Turn a steered wheel's fork by a pin that you carry. Datum: swivel axis and floor, wheel straight ahead.

The 40 mm pin stands upright 332.6 behind the axis and 70.7 inboard. It is pulled level by up to 55 kN, at height 195. The fork's cheeks are 25 thick, from 110 to 135 each side of the axis, with rear edges 208 behind it. A 12 back plate, 236 wide, will stand on your top face behind those edges. The 400 tyre turns between the cheeks, its centre at height 200.

When the fork has turned 53° to its inner lock, a fixed 40 mm upright peg must stop it. In the fork's own frame the peg's centre is then 215 behind and 235 inboard; the force is about 30 kN. The peg spans heights 115 to 170. You swing under a beam at 170.

80 arms a year, in swarf and oil.

At 55 kN the arm must be stiff in its own plane and against twist, because the pull acts above it. I make it from 40 mm S355 plate, flame-cut to outline and bored, and place it at heights 115 to 155. That leaves 15 under the beam and 40 from the top face to the line of pull.

The pin eye has a nose radius of 42 around a 40 bore. Across the pin's centre the plate is 122 wide, which leaves a net section of 82 × 40. Pulled straight back, 55 kN gives 17 MPa there. The pull also lies 60 above mid-thickness, so it bends the plate with 3.3 kN m, which adds 151 MPa. The sum of 168 MPa is half the plate's yield of 345. From there the plate widens to the cheeks' rear edges at 208, which clears the tyre by 13 at the top face.

A notch fits round the inboard cheek, and the metal beyond it forms a heel with a flat edge 215 inboard. The 40 mm peg touches it there at 53°, so no separate stop is needed on the fork. A 10 mm hole in the notch clears the cheek's corner. Two small holes clamp the plate for boring.

CAD program (FreeCAD, mm):

```python
"""Steering arm. Welded across both cheeks; its heel meets the steering stop.

x runs backward and y inboard from the swivel axis; z runs up from the underside, 115 above the floor.
The right fork takes the same plate turned over.
"""

from math import acos, atan2, cos, dist, radians, sin
import FreeCAD as App
import Part
from FreeCAD import Vector

PLATE = 25
CHEEK_OUT = 110 + PLATE
FORK_REAR = 208
FORK_BACK_HALF = 118
FORK_BACK_T = 12
ARM_L = 340
ARM_LEAN = 12
ARM_T = 40
ARM_HEEL = 215
ARM_TIP = (ARM_L * cos(radians(ARM_LEAN)), ARM_L * sin(radians(ARM_LEAN)))
PIN_D = 40
NOSE_R = 42
CLAMP_D = 6.6
ARM_CLAMPS = [(180, 180), (255, 0)]


def nosed(points, centre, radius):
    """An anticlockwise polygon that closes over a tangent arc round centre."""
    def touch(point, way):
        return atan2(point[1] - centre[1], point[0] - centre[0]) + way * acos(radius / dist(point, centre))

    def on_arc(angle):
        return Vector(centre[0] + radius * cos(angle), centre[1] + radius * sin(angle), 0)

    start, end = touch(points[-1], 1), touch(points[0], -1)
    sides = Part.makePolygon([on_arc(end)] + [Vector(x, y, 0) for x, y in points] + [on_arc(start)])
    nose = Part.Arc(on_arc(start), on_arc((start + end) / 2), on_arc(end)).toShape()
    return Part.Face(Part.Wire(sides.Edges + [nose]))


def holes(points, diameter):
    """Through holes along z."""
    return [Part.makeCylinder(diameter / 2, ARM_T + 2, Vector(x, y, -1)) for x, y in points]


part = nosed([(240, ARM_HEEL), (170, ARM_HEEL), (170, CHEEK_OUT), (FORK_REAR, CHEEK_OUT), (FORK_REAR, -FORK_BACK_HALF),
              (FORK_REAR + FORK_BACK_T + 4, -FORK_BACK_HALF)], ARM_TIP, NOSE_R).extrude(Vector(0, 0, ARM_T))
part = part.cut(holes([ARM_TIP], PIN_D))
part = part.cut(holes([(FORK_REAR, CHEEK_OUT)], 10))  # clears the cheek's corner
part = part.cut(holes(ARM_CLAMPS, CLAMP_D))

result = part
Part.show(result)
```
